This cover closes the rear of a 25 mm air cylinder. Datum: piston axis and joint face; x right as seen from the front, y up, rearward positive, in mm.

- Bore: closed 20.5 ahead of the joint; O-ring 22 x 1.5; 10 bar.
- Tail rod: 10 diameter. Its bush (16 x 5.8) starts at -20.5, with a 14 x 3.6 seal behind it.
- Stop: 19 diameter, lands at -9.5 with about 2.5 kN; the bush takes up to 4.5 kN rearward.
- Guide rods: 16 diameter at (±34, -2.8), with bush flanges 24 x 2 on the joint.
- M4 screws: (-14.6, 15.6), (30.5, 15.6), (±24, -15.8).
- Air: G1/8 on top at x 20 and on the right, to a body duct at (17.5, 0). The duct has its own O-ring in the body, and opens into the bore's wall from -21.5 to -19.5; the cover's O-ring must sit behind that.
- Keep open: switch slots, 15.4 wide, above y 14.2; channel, 16 wide, below -14.2; 8 stop rod at (-28, 16).
- Rear face: M6 at (-41, 15.6) and (41, -15.6).
- Room: 95 x 44; 1,500 a year.

The spigot reaches 20.5 mm into the bore and has to hold bush, seal and stop. I mill it in one piece with the 94 x 43 x 15 mm plate, from 6061-T6 flat bar. Much of the bar becomes chips, but there is no joint to leak or work loose.

From the front, the spigot has a 16 mm bush seat and a 14 mm seal seat. The bush closes the seal in, so no ring groove is needed. From the rear, a 20 mm well, 24.5 mm deep, takes the stop. Its floor is only 1.2 mm thick behind the seal, but most of the stop lands outside 14 mm, where the metal is deep.

The O-ring groove is 22.6 mm in diameter, which squeezes the 1.5 mm cord by 20 %. A slanted 3 mm drilling joins the side port to the top one, and two more lead to the duct. Notches clear the switches, the channel and the stop rod.

The part in CadQuery (millimetres):

```python
"""Rear cover. The joint face is z = 0 and z runs forward, into the bore, so the brief's rearward stations change sign here."""

from math import hypot, radians, tan
import cadquery as cq

BORE = 25
STROKE = 25
CORNER, EDGE, LEAD, SHORT_LEAD, BREAK = 1.2, 0.5, 0.4, 0.3, 0.2
DRILL_POINT, OVERDRILL = 140, 1  # crossing air holes run this far past each other's axis
M6 = 6
M6_CORE = 5
BODY_H = 44
BODY_L = 65
GUIDE_X, GUIDE_DROP = 34, 2.8
GUIDES = [(side * GUIDE_X, -GUIDE_DROP) for side in (-1, 1)]
SLOT_FLOOR = 14.2
CHANNEL_R = 4
PASSAGE = (-28, 16)
COVER_W, COVER_H, COVER_T = 94, 43, 15
COVER_GAP_W = 17  # lets the switches slide in
REAR_NOTCH_W = 9.5
SPIGOT_D, FRONT_SPIGOT = BORE - 0.1, 4  # with room for the bore's hard coat and the swell round the pressed bush
RING_GROOVE_D, RING_GROOVE_W = 22.6, 2  # 20 % squeeze
REAR_RING_LAND = 2.2
GUIDE_CLEAR_D = 17
SCREW_CLEAR = 4.5
SCREW_SINK_D = 7.6
SCREW_SINK = 5.2
SCREW_HIGH, SCREW_LOW, CORNER_X = 15.6, -15.8, 41
COMMON_SCREWS = [(30.5, SCREW_HIGH), (24, SCREW_LOW), (-24, SCREW_LOW)]
REAR_SCREWS = [(-14.6, SCREW_HIGH), *COMMON_SCREWS]
REAR_MOUNTS = [(-CORNER_X, SCREW_HIGH), (CORNER_X, -SCREW_HIGH)]  # M6
REAR_THREAD, REAR_DRILL = 10, 11.6  # blind, short of the bush pockets
PORT_D = 9.73
PORT_CORE = 8.8
PORT_THREAD, PORT_DRILL, PORT_MOUTH = 10, 11.7, 11  # 8 of full thread above the tap's lead, to ISO 1179-1
PORT_X, SIDE_PORT_Y = 20, 13
AIR_D, DUCT_X = 3, 17.5
FRONT_INLET = (6.4, 6.4)
CROSS_SLOPE = (SIDE_PORT_Y - FRONT_INLET[1]) / (COVER_W / 2 - FRONT_INLET[0])
YOKE_T = 12
YOKE_GAP = 1
BUSH_FLANGE_D = 24
BUSH_FLANGE = 2
BUSH_POCKET_D, BUSH_POCKET = BUSH_FLANGE_D + 0.3, BUSH_FLANGE + 0.2  # the flanges lie captive in the covers and clock them
ROD_CLEAR_D, ROD_BUSH_D, REAR_BUSH_L = 10.6, 16, 5.8
SEAL_D = 14
SEAL_SEAT = 4
SEAL_WALL = 1.2
PISTON_L = 13
CUSHION_PROUD = 1
OVERRUN = 0.5  # the front cushion stands this far clear at full stroke, and shares only a hard blow
WELL_D = 20
BODY_FRONT = YOKE_T + YOKE_GAP + COVER_T
BODY_REAR = BODY_FRONT + BODY_L
PISTON_AT = BODY_FRONT + FRONT_SPIGOT + OVERRUN + STROKE + CUSHION_PROUD + PISTON_L / 2
CHAMBER_END = PISTON_AT + PISTON_L / 2 + CUSHION_PROUD
REAR_SPIGOT = BODY_REAR - CHAMBER_END
GLAND_L = REAR_BUSH_L + SEAL_SEAT + SEAL_WALL
WELL_DEPTH = COVER_T + REAR_SPIGOT - GLAND_L
MIDDLE = -COVER_T / 2


def point_length(d):
    return d / 2 / tan(radians(DRILL_POINT / 2))


def cross_y(x):
    """Height of the slanted drilling that starts in a cover's side port."""
    return SIDE_PORT_Y - (COVER_W / 2 - x) * CROSS_SLOPE


def round_piece(*corners):
    """A round piece about z, from the (diameter, z) corners of its half section."""
    return (
        cq.Workplane("XZ")
        .polyline([(d / 2, z) for d, z in corners])
        .close()
        .revolve(360, (0, 0, 0), (0, 1, 0))
    )


def hole(*steps, lead=0.0, pointed=False):
    """A stepped hole down from z = 0, from (diameter, depth) steps, with a chamfered mouth and a drill's point."""
    corners, top = [(0, 0), *([(steps[0][0] + 2 * lead, 0)] if lead else [])], lead
    for d, depth in steps:
        corners += [(d, -top), (d, -depth)]
        top = depth
    corners.append((0, -top - pointed * point_length(steps[-1][0])))
    return round_piece(*corners).val()


def mouth(d, width, angle=45):
    """The chamfer of a hole's mouth at z = 0."""
    depth = width / tan(radians(angle))
    return cq.Solid.makeCone(d / 2, d / 2 + width, depth, pnt=cq.Vector(0, 0, -depth))


def entries(points, z, outward=1):
    """Places for holes that enter an end face at z."""
    return [cq.Plane((x, y, z), (1, 0, 0), (0, 0, outward)).location for x, y in points]


def drill(body, cutter, places):
    return body.pushPoints(places).cutEach(lambda place: cutter.moved(place), True)


# Plate, with the notch over the passage and the underside channel
channel = (
    cq.Workplane("XY")
    .center(0, -BODY_H / 2)
    .rect(COVER_GAP_W, BODY_H - 2 * SLOT_FLOOR)
    .extrude(-COVER_T)
    .edges("|Z")
    .fillet(CHANNEL_R + EDGE)
)
notch = (
    cq.Workplane("XY")
    .center(PASSAGE[0], COVER_H / 2)
    .slot2D(COVER_H - 2 * PASSAGE[1] + REAR_NOTCH_W, REAR_NOTCH_W, 90)
    .extrude(-COVER_T)
)
slot = (
    cq.Workplane("XY")
    .box(COVER_GAP_W, COVER_H, COVER_T, centered=(True, False, True))
    .translate((0, SLOT_FLOOR, MIDDLE))
)
rear = (
    cq.Workplane("XY")
    .rect(COVER_W, COVER_H)
    .extrude(-COVER_T)
    .edges("|Z")
    .chamfer(CORNER)
    .cut(channel)
    .cut(notch)
    .faces("<Z")
    .edges()
    .chamfer(EDGE)
    .cut(slot)
)

# Spigot with its O-ring groove
rim = [
    (0, 0),
    (SPIGOT_D - 2 * LEAD, 0),
    (SPIGOT_D, LEAD),
    (SPIGOT_D, REAR_RING_LAND),
    (RING_GROOVE_D, REAR_RING_LAND),
    (RING_GROOVE_D, REAR_RING_LAND + RING_GROOVE_W),
    (SPIGOT_D, REAR_RING_LAND + RING_GROOVE_W),
    (SPIGOT_D, REAR_SPIGOT),
    (0, REAR_SPIGOT),
]
rear = rear.union(round_piece(*[(d, REAR_SPIGOT - z) for d, z in rim]))

# Bush seat, seal seat and the rod's way
gland = hole(
    (ROD_BUSH_D, REAR_BUSH_L),
    (SEAL_D, REAR_BUSH_L + SEAL_SEAT),
    (ROD_CLEAR_D, GLAND_L),
    lead=SHORT_LEAD,
)
rear = drill(rear, gland, entries([(0, 0)], REAR_SPIGOT))
rear = drill(rear, mouth(SEAL_D, SHORT_LEAD, 30), entries([(0, 0)], REAR_SPIGOT - REAR_BUSH_L))
rear = drill(rear, hole((BUSH_POCKET_D, BUSH_POCKET), (GUIDE_CLEAR_D, COVER_T), lead=SHORT_LEAD), entries(GUIDES, 0))
rear = drill(rear, hole((SCREW_SINK_D, SCREW_SINK), (SCREW_CLEAR, COVER_T), lead=BREAK), entries(REAR_SCREWS, -COVER_T, -1))

# Ports on top and at the side, and the drillings between them
port = hole((PORT_D, PORT_THREAD), (PORT_CORE, PORT_DRILL), lead=(PORT_MOUTH - PORT_D) / 2)
top_port = cq.Plane((PORT_X, COVER_H / 2, MIDDLE), (1, 0, 0), (0, 1, 0))
side_port = cq.Plane((COVER_W / 2, SIDE_PORT_Y, MIDDLE), (0, 1, 0), (1, 0, 0))
rear = drill(rear, port, [top_port.location, side_port.location])

# The slanted drilling runs from the side port to under the top port
start_x, end_x = COVER_W / 2 - PORT_THREAD, DUCT_X + point_length(AIR_D)
cross = cq.Plane((start_x, cross_y(start_x), MIDDLE), (0, 0, 1), (1, CROSS_SLOPE, 0))
rear = drill(rear, hole((AIR_D, (start_x - end_x) * hypot(1, CROSS_SLOPE)), pointed=True), [cross.location])

# The drilling under the top port runs to the duct
down = cq.Plane((DUCT_X, COVER_H / 2, MIDDLE), (1, 0, 0), (0, 1, 0))
rear = drill(rear, hole((AIR_D, COVER_H / 2 + OVERDRILL), pointed=True), [down.location])

rear = drill(rear, hole((WELL_D, WELL_DEPTH), lead=EDGE), entries([(0, 0)], -COVER_T, -1))
rear = drill(rear, mouth(GUIDE_CLEAR_D, LEAD), entries(GUIDES, -COVER_T, -1))
rear = drill(rear, hole((M6, REAR_THREAD), (M6_CORE, REAR_DRILL), lead=BREAK, pointed=True), entries(REAR_MOUNTS, -COVER_T, -1))
rear = drill(rear, hole((AIR_D, COVER_T / 2 + OVERDRILL), pointed=True), entries([(DUCT_X, 0)], 0))

result = rear
```
